The pen clamp holds any pen from 8 to 13 mm across, up to 200 g, upright on a plotter's lift slide. Pens are changed by hand, many times a day. We make 1,500 a year and can pay for a little tooling, but not for a mould.

It sits on the flat front of the slide plate, which is 32 mm high. The plate has two M3 threads on a vertical line, 11.5 mm above and below mid-height; screws can be driven only from the front. The pen's axis lies on that same line, seen from the front. A motor shaft above ends 6 mm ahead of the plate, 3.5 mm left of the line, and the pen must pass in front of it.

An M3 thumbscrew from the front holds the pen; strong fingers squeeze with 400 N. The pen's tip, 11 mm below the plate, may be knocked rearward with 84 N.

A V centres every pen on the same line, and a wall in front must take the thumbscrew's thrust. Both are one constant section, so I extrude it in 6063-T6, saw 32 mm slices, drill them through the front wall and anodise them clear.

The V's root stands 8 mm ahead of the plate, so even thin pens clear the shaft. A 6.5 mm groove at the root sinks the two screws' heads behind the pen; 6 mm holes in the front wall let the driver reach them. Pens under about 9 mm rest on the groove's edges.

One side wall, 3 mm thick, joins V and front; the left stays open. The thrust acts 8 mm from that wall, so the 2.5 mm front sees 400 x 8 / 33.3 mm³ = 96 MPa if its whole height shares the load, against a yield of about 170. The peak near the screw is to be tested. A 4.2 mm hole takes a clinch nut from inside, where the thrust seats it.

CAD program (FreeCAD, mm):

```python
"""Pen clamp. A slice of extrusion. Its two screws go in through the front wall, above and below the thumbscrew.
x points right, y rearward and z up. The slide plate's front is at y = -39, its lower edge at z = 58, and the screws' line at x = 3.5."""

import math
import FreeCAD as App
import Part
from FreeCAD import Vector

CLEAR = {2: 2.4, 2.5: 2.9, 3: 3.4, 4: 4.5, 5: 5.5}  # clearance holes, ISO 273
LIFT_Y = -23
TONGUE_T = 2
BRACKET_FRONT = LIFT_Y - TONGUE_T
LIFT_BOTTOM = 58  # the slide plate's lower edge
BLOCK_H = 8
BLOCK_Y = BRACKET_FRONT - BLOCK_H
PEN_PLATE_FRONT = BLOCK_Y - 6
PEN_PLATE_TOP = 90
PEN_X, V_ROOT_Y, V_HALF = 3.5, -47, 7  # the thinnest pen stands 3.5 ahead of the lift motor's shaft
CLAMP_T, CLAMP_FRONT_T, CLAMP_R, CLAMP_EDGE = 3, 2.5, 2, 0.4
CLAMP_GROOVE_W, CLAMP_FLOOR_Y = 6.5, PEN_PLATE_FRONT - 4  # takes the screws' heads
CLAMP_SIDE_X, CLAMP_FRONT_Y, CLAMP_FRONT_END = 11.5, -67, -7
CLAMP_MID = (LIFT_BOTTOM + PEN_PLATE_TOP) / 2
CLAMP_SCREWS, ACCESS_D = 23, 6
CLINCH_HOLE = 4.2
Y = Vector(0, 1, 0)


def outline(points):
    """A face through rounded corners (x, y, radius)."""
    corners = [Vector(x, y, 0) for x, y, radius in points]
    arcs = []
    for i, (x, y, radius) in enumerate(points):
        corner = corners[i]
        back = (corners[i - 1] - corner).normalize()
        ahead = (corners[(i + 1) % len(corners)] - corner).normalize()
        half = back.getAngle(ahead) / 2
        reach = radius / math.tan(half)
        middle = (back + ahead).normalize() * (radius / math.sin(half) - radius)
        arcs.append((corner + back * reach, corner + middle, corner + ahead * reach))
    edges = []
    for i, arc in enumerate(arcs):
        edges.append(Part.LineSegment(arcs[i - 1][2], arc[0]).toShape())
        edges.append(Part.Arc(*arc).toShape())
    return Part.Face(Part.Wire(edges))


def hole(origin, into, d, depth):
    """A plain bore, to subtract."""
    return Part.makeCylinder(d / 2, depth, Vector(*origin), into)


PEN_CLAMP_SCREWS = [(PEN_X, CLAMP_MID + side * CLAMP_SCREWS / 2) for side in (-1, 1)]


def pen_clamp_section():
    """Seen from above: a V with a groove at its root, whose right flank runs on into a side wall and a front wall."""
    groove, side, front = CLAMP_GROOVE_W / 2, CLAMP_SIDE_X - PEN_X, CLAMP_FRONT_Y - CLAMP_FRONT_T
    post, end, slant = groove + CLAMP_T, CLAMP_FRONT_END - PEN_X, CLAMP_T * math.sqrt(2)
    inside = [(end, CLAMP_FRONT_Y), (side, CLAMP_FRONT_Y, CLAMP_R), (side, V_ROOT_Y - side), (groove, V_ROOT_Y - groove), (groove, CLAMP_FLOOR_Y),
              (-groove, CLAMP_FLOOR_Y), (-groove, V_ROOT_Y - groove), (-V_HALF, V_ROOT_Y - V_HALF)]
    outside = [(-V_HALF - slant / 2, V_ROOT_Y - V_HALF + slant / 2), (-post, V_ROOT_Y - post + slant), (-post, PEN_PLATE_FRONT), (post, PEN_PLATE_FRONT), (post, V_ROOT_Y - post + slant),
               (side + CLAMP_T, V_ROOT_Y - side - CLAMP_T + slant, CLAMP_R), (side + CLAMP_T, front, CLAMP_R), (end, front)]
    return outline([(PEN_X + x, y, *(radius or [CLAMP_EDGE])) for x, y, *radius in inside + outside])


section = pen_clamp_section().translated(Vector(0, 0, LIFT_BOTTOM))
clamp = section.extrude(Vector(0, 0, PEN_PLATE_TOP - LIFT_BOTTOM))
for x, z in PEN_CLAMP_SCREWS:
    clamp = clamp.cut(hole((x, CLAMP_FLOOR_Y, z), Y, CLEAR[3], PEN_PLATE_FRONT - CLAMP_FLOOR_Y))
    clamp = clamp.cut(hole((x, CLAMP_FRONT_Y, z), -Y, ACCESS_D, CLAMP_FRONT_T))
clamp = clamp.cut(hole((PEN_X, CLAMP_FRONT_Y, CLAMP_MID), -Y, CLINCH_HOLE, CLAMP_FRONT_T))

result = clamp
Part.show(result)
```
